- Takes drive from a gearbox output to a sprung wheel that may also steer.
- Datum: the centre of the wheel-side joint. The gearbox-side joint's centre is 154 mm away.
- Wheel side: the axle has a 14.2 mm bore with a fixed 3 mm pin across it. The pin passes through a loose steel barrel, 7.9 mm in diameter and 11.6 mm long, which the shaft must hold. The joint bends up to 38°.
- Gearbox side: a cup with a 14.2 mm bore and two slots 3.2 mm wide, in which the shaft must drive and slide. A hardened pin 3.02 × 20 mm is available.
- Peak torque 5 N m, at up to 1,780 rpm.
- Open to mud and grit.
- Quantity: 80 a year.

Both ends must swivel inside 14.2 mm bores, so each end is a 14 mm ball. I turn the shaft from 42CrMo4 and harden it from ball to fork, since the joints run open to grit.

The wheel-side ball is a fork. A cross bore of 8 mm holds the barrel, and a 3.2 mm slot lets the axle's pin swing. The slot runs 5.5 mm past the ball's centre. At 38° the pin reaches 7 × sin 38° + 1.5 × cos 38° = 5.5 mm, so that depth sets the joint's limit.

The other ball has a 3 mm cross hole for the pressed drive pin, reamed with carbide after hardening so that the press fit is right.

The shank is 8 mm, and 7 mm next to the balls, where 5 N m gives 74 MPa of torsion. Fillets of 2 mm join the shank to the balls.

The model, in CadQuery:

```python
"""Wheel shaft."""

from math import hypot
import cadquery as cq

DIFF_Z = 18
KING_X = 203
FRONT_HUB_Z = 13
OUTPUT_BALL = 49
BALL_D = 14
PIN_SLOT = 3.2
BARREL_D = 8
FORK_DEPTH = 5.5
DRIVE_PIN_FIT = 3
WHEEL_SHAFT_L = hypot(KING_X - OUTPUT_BALL, DIFF_Z - FRONT_HUB_Z)


def ball_shaft(profile, balls):
    """A shaft with a ball at each of these places, cut flat at its tip; the last is reamed for a drive pin."""
    shaft = cq.Workplane("XZ").polyline(profile).close().revolve(360, (0, 0, 0), (0, 1, 0))
    for z in balls:
        shaft = shaft.union(cq.Workplane("XY", origin=(0, 0, z)).sphere(BALL_D / 2))
    shaft = (
        shaft.edges("%CIRCLE")
        .filter(lambda e: abs(e.radius() - 3.5) < 0.01 and min(abs(e.Center().z - z) for z in balls) < 10)
        .fillet(2)
    )
    tips = cq.Workplane("XY", origin=(0, 0, -6.5)).box(16, 16, balls[-1] + 5 + 6.5, centered=(True, True, False))
    pin = cq.Workplane("XZ").center(0, balls[-1]).circle(DRIVE_PIN_FIT / 2).extrude(8, both=True)
    return shaft.intersect(tips).cut(pin)


length = WHEEL_SHAFT_L

barrel = cq.Workplane("XZ").circle(BARREL_D / 2).extrude(8, both=True)
slot = cq.Workplane("XY", origin=(0, 0, -8)).box(16, PIN_SLOT, FORK_DEPTH + 8, centered=(True, True, False))

result = (
    ball_shaft([(0, 0), (3.5, 0), (3.5, 18), (4, 24), (4, length - 24), (3.5, length - 18), (3.5, length), (0, length)], [0, length])
    .cut(barrel)
    .cut(slot)
)
```
